It draws a camera's foot down onto a shoe on a small submarine, by hand, while the camera is held on its aim. Depths run down from the shoe's top face.
- Camera socket: 1/4-20 UNC, 6 mm deep, in a foot that sits on a 33 mm round.
- Shoe: 6.6 mm hole down to 8.5 mm, then a pocket 45 mm across.
- The hull's crown lies at 15.5 mm, closing the pocket from below.
- Fingers reach in from both sides, where the shoe is 36 mm wide.
- People will lift the boat by its camera: 80 N, with the boat's centre about 110 mm aft of the socket.
- Fresh water, wet hands.
- One a year.

Fingers need a large wheel in a shallow pocket, and the camera needs a standard tripod thread. One turned aluminium piece gives both; anodising protects it in fresh water.

The 6.35 mm stud passes the shoe and stands 4.5 mm proud, so it stops 1.5 mm short of the socket's floor and the foot is truly clamped. Held level by its camera, the boat levers over the foot's edge: 80 x (110 + 16.5)/16.5 = 610 N. On the thread's 20.5 mm² that is 30 MPa, little for this alloy.

The wheel is 44 mm across and 5 mm thick. It stands out 4 mm on each side of the shoe, where a thumb can reach it. Wet fingers would slip on a smooth rim, so it has a straight knurl: 138 grooves at 1 mm pitch, 0.4 mm deep. The finished knurl is 44 mm across its crests, which leaves 0.5 mm all round in the 45 mm pocket. A 12 mm boss, 0.5 high, is all that rubs on the shoe, which keeps the friction near the axis. Wheel and boss end at 14 mm, 1.5 mm above the hull, so the screw turns freely yet cannot fall out.

The part in build123d (millimetres):

```python
"""Camera screw. It turns while the camera is held on its heading; the boss bears on the shoe at z = 0."""

from build123d import *

LEAD_IN = 0.5  # chamfer on both edges of the wheel's rim
SHOE_SCREW = 6.35
SHOE_STUD = 4.5
SHOE_GRIP = 8.5
WHEEL_D = 44
WHEEL_T = 5
WHEEL_BOSS = (12, 0.5)
KNURLS = 138  # straight grooves round the rim, at 1 mm pitch
KNURL_DEPTH = 0.4  # less than the rim's chamfer; the crests stay at WHEEL_D


def half_section(*corners):
    """Half section of a round piece from (diameter, z) corners. A third number chamfers that corner, or rounds it if negative."""
    with BuildSketch(Plane.XZ) as section:
        Polygon(*[(d / 2, z) for d, z, *_ in corners], align=None)
        for d, z, edge in (c for c in corners if len(c) == 3):
            corner = section.vertices().sort_by_distance((d / 2, z, 0))[0]
            chamfer(corner, edge) if edge > 0 else fillet(corner, -edge)
    return section.sketch


(boss_d, boss_h), tip = WHEEL_BOSS, SHOE_GRIP + SHOE_STUD
with BuildPart() as screw:
    revolve(half_section((0, -boss_h - WHEEL_T), (WHEEL_D, -boss_h - WHEEL_T, LEAD_IN), (WHEEL_D, -boss_h, LEAD_IN), (boss_d, -boss_h), (boss_d, 0),
                         (SHOE_SCREW, 0), (SHOE_SCREW, tip, 0.8), (0, tip)), Axis.Z)
    with BuildSketch(Plane.XY.offset(-boss_h - WHEEL_T)), PolarLocations(WHEEL_D / 2, KNURLS):
        Polygon((-KNURL_DEPTH, 0), (0.05, -KNURL_DEPTH - 0.05), (0.05, KNURL_DEPTH + 0.05), align=None)  # 90 degree groove, open past the rim
    extrude(amount=WHEEL_T, mode=Mode.SUBTRACT)

result = screw.part
```
